Please draw the pivot pin for the arm's shoulder. It must carry the arm and also tell a sensor how far the arm has lifted.

Take the middle of the joint as zero. The inner link has two cheeks with 25 mm holes, from 13 to 30 mm on each side, and the pin turns with this link. The outer link turns on the pin in bronze bushes with a 25.04 mm bore, from 30.2 to 44.5 mm on each side. Its outer faces are at 45 mm.

An M8 set screw comes down through the inner link at +21.5 mm. The sensor sits on the outer face at +45 mm. Its coupling has a tongue 4 mm thick that reaches 3.5 mm below that face. The pin is pushed in from the other side, sensor end first.

The force across the joint is up to 20 kN. Sea water; one a year.

The pin runs wet in bronze, so I turn it from 316 bar, which needs no coating that could wear through. At 24.98 mm it slips through links and bushes by hand.

Each side carries 10 kN. Between the middles of cheek and bush the lever is about 16 mm, so the moment is 158 N m, or about 110 MPa at the notched section. Annealed 316 yields at about 205.

A flat-bottomed notch, 1.5 mm deep and 10 mm wide, lies under the set screw. The screw stands in it, so the pin can neither turn in the inner link nor walk out.

The sensor end has a 4 mm slot across it for the coupling's tongue, cut in line with the notch. The pin ends 1 mm below the outer face, and the slot's floor lies 0.5 mm clear of the tongue. The last 3.5 mm are turned down to 22 mm, so that the slot's edges don't score the bushes on the way in.

The part in CadQuery (millimetres):

```python
"""Shoulder pin."""

import cadquery as cq

POT_SLOT_W = 4
POT_SLOT_DEPTH = 3
UPPER_W = 90
LIFT_PIN = 25
PIN_FLAT = 1.5
PIN_FLAT_W = 10


def sensor_slot(z):
    """The slot along x, round the end face at z, in which a potentiometer's coupling floats."""
    return cq.Workplane("XY", origin=(0, 0, z)).box(30, POT_SLOT_W, 2 * POT_SLOT_DEPTH)


PIN_LOCK_Y = 21.5


def lock_flat(d, z, width):
    """A set screw stands in this notch, so that the pin can neither turn nor walk out."""
    return cq.Workplane("XY", origin=(d / 2 - PIN_FLAT, 0, z)).box(d, d, width, centered=(False, True, True))


d = LIFT_PIN
end = UPPER_W / 2 - 1
shoulder = end - POT_SLOT_DEPTH - 0.5

pin = (
    cq.Workplane("XY", origin=(0, 0, -UPPER_W / 2))
    .circle((d - 0.02) / 2)
    .extrude(shoulder + UPPER_W / 2)
    .faces("<Z")
    .edges()
    .chamfer(1)
    .faces(">Z")
    .edges()
    .chamfer(0.5)
    .faces(">Z")
    .workplane()
    .circle((d - 3) / 2)
    .extrude(end - shoulder)
    .faces(">Z")
    .edges()
    .chamfer(0.5)
    .cut(lock_flat(d, PIN_LOCK_Y, PIN_FLAT_W))
    .cut(sensor_slot(end))
)

result = pin
```
